Each end coil of a 225 kVA three-phase transformer surrounds one of these uprights, which carries its flux between two yokes; 800 are needed a year. The yokes are 110 mm high, 152 mm deep and 480 mm apart, with ends cut at 45° and strips staggered in five steps of 3 mm. The coil's tube measures 173 × 113 mm inside and must slide down over the leg and its 0.5 mm binding of glass tape, with room for wedges up to 10 mm thick at front and rear only; at 120 / 19 = 6.32 V a turn and 60 Hz, the flux density should stay below 1.5 T.

The coil's tube limits the section from outside, and the flux sets how much steel must be in it. Sheared strips of 0.3 mm grain-oriented steel, all 110 mm wide, are stacked to 152 mm.

- **Section.** About 160 cm² is steel, which gives 6.32 / (4.44 × 60 × 0.0160) = 1.48 T.
- **Plain rectangle.** It follows the rectangular tube. With the tape on, 1 mm stays free at each side for sliding, and 10 mm at front and rear for the wedges.
- **Grain along the leg.** Flux runs lengthwise here, the steel's easy direction. The 45° ends, 480 mm apart on the inner edge and 700 mm on the outer, hand it over to the yokes' grain. With square ends it would cross the grain in the corners.
- **Staggered ends.** Successive packets of strips, each 7.6 mm thick, sit up to 6 mm higher or lower, in 3 mm steps, so the joints do not line up into one gap through the stack.

CAD program (CadQuery, mm):

```python
"""Outer leg."""

import cadquery as cq

LEG = 110
STACK = 152
WINDOW = 480
LAP_STEP, LAP_STEPS, LAP_BOOKS = 3, 5, 4
PACKET = STACK / (LAP_STEPS * LAP_BOOKS)


def core_stack(outline):
    """Packets of 0.3 mm strips stacked along x; outline gives a packet's corners for each step of the lapped joints."""
    shifts = [LAP_STEP * (k - LAP_STEPS // 2) for k in range(LAP_STEPS)] * LAP_BOOKS
    part = cq.Workplane("YZ")
    for k, shift in enumerate(shifts):
        packet = (
            cq.Workplane("YZ")
            .workplane(offset=k * PACKET - STACK / 2)
            .polyline(outline(shift))
            .close()
            .extrude(PACKET)
        )
        part = packet if k == 0 else part.union(packet)
    return part


def leg_stack(corners):
    return core_stack(lambda shift: [(y, z + shift) for y, z in corners])


side, end = LEG / 2, WINDOW / 2

result = leg_stack([(-side, -end), (side, -end - LEG), (side, end + LEG), (-side, end)])
```
